Four of these give a 55 kg vacuum pump its lifting and standing points.

- Each takes an M12 leg or an M12 eyebolt whose shank is 22 mm long and must screw fully home.
- It stands on the pump's end plate: 304L, 10 mm thick, with vacuum behind it. The plate offers a blind socket, 18 mm across and 6.2 mm deep.
- The joint is permanent.
- Worst load: the whole pump hangs on one eyebolt, 540 N. It swings until the pull is nearly sideways, about 30 mm above the part.
- The surface is handled and wiped down in a clean room.
- 1,200 a year.

The plate is too thin for a 22 mm shank, so most of the thread must stand above it. The boss rises 20 mm, and its M12 thread runs 23 mm deep, on into the spigot. The eyebolt then seats on the boss before it runs out of thread.

The spigot is 17.9 mm across and 6 mm long, which places the boss in its socket without measuring. Above it the body widens to 22 mm, so a shoulder of about 2 mm rests on the plate and gives the weld a corner to run round.

304L welds to the plate. Turning from bar makes spigot, shoulder and bore together; the thread is tapped after welding, so heat can't distort it. The sideways pull puts 540 N × 50 mm = 27 N·m on the boss's foot. At 22 mm outside and 12 mm inside, that is 28 MPa, against 170 MPa yield. The top rim has a 0.5 mm chamfer for hands.

CAD program (FreeCAD, mm):

```python
"""Boss."""

import FreeCAD as App
import Part
from FreeCAD import Vector

BOSS_H, BOSS_EDGE, BOSS_THREAD = 20, 0.5, 23  # M12 for a leg or an eyebolt, whose shank is 22 long (JIS B 1168)
BOSS_SOCKET, BOSS_SUNK = (18, 6.2), 6  # blind, in the end plate


def top_rim(part):
    return [e for e in part.Edges if abs(e.CenterOfMass.z - BOSS_H) < 0.01]


body = Part.makeCylinder(22 / 2, BOSS_H)
body = body.makeChamfer(BOSS_EDGE, top_rim(body))
spigot = Part.makeCylinder((BOSS_SOCKET[0] - 0.1) / 2, BOSS_SUNK, Vector(0, 0, -BOSS_SUNK))
outside = body.fuse(spigot)

bore = Part.makeCylinder(10.2 / 2, BOSS_SUNK + BOSS_H, Vector(0, 0, -BOSS_SUNK))
thread = Part.makeCylinder(12 / 2, BOSS_THREAD, Vector(0, 0, BOSS_H - BOSS_THREAD))

result = outside.cut(bore).cut(thread).removeSplitter()
Part.show(result)
```
